- Keeps a pressed-in pin or a shrunk-on hub from creeping along its fit. The fits themselves carry the working loads.
- Used in three places on a robot, so 180 a year, all to be the same piece.
- Place one: over a 36 mm bore whose pin ends 3.5 mm below the face, in a round pocket 84 mm across.
- Places two and three: over a 40 mm bore whose shaft ends 0.5 mm below the face, in a pocket 114 mm across.
- In each, one central M12 screw with an 18 mm head pulls toward the pin or shaft. It is set with thread locker, to 5 kN at most.
- Oil mist; no motion.

One flat disc can serve all three places if it spans the larger bore and fits the smaller pocket. At 72 mm it rests on a ring 16 mm wide round the 40 mm bore, and leaves 6 mm all round in the 84 mm pocket for fingers and casting scatter.

The disc bridges the bore, so it bends. With 5 kN on the screw, the moment across a diameter is about 2,500 × 7.7 = 19,000 N mm. A section of 58.5 × 6.35 mm takes that at 49 MPa, which suits plain S235. The full preload of an M12 would bend it, hence the light tightening and the thread locker.

The hole is 13.5 mm, an ordinary clearance for M12. Nothing needs machining: the disc is laser-cut from 6.35 mm plate and zinc-plated against the damp.

The model, in CadQuery:

```python
"""End washer."""

import cadquery as cq

CLEAR = {3: 3.4, 4: 4.5, 5: 5.5, 6: 6.6, 8: 9, 10: 11, 12: 13.5, 16: 17.5, 24: 25}

d = 72
bore = CLEAR[12]
length = 6.35

result = cq.Workplane("XY").circle(d / 2).circle(bore / 2).extrude(length)
```
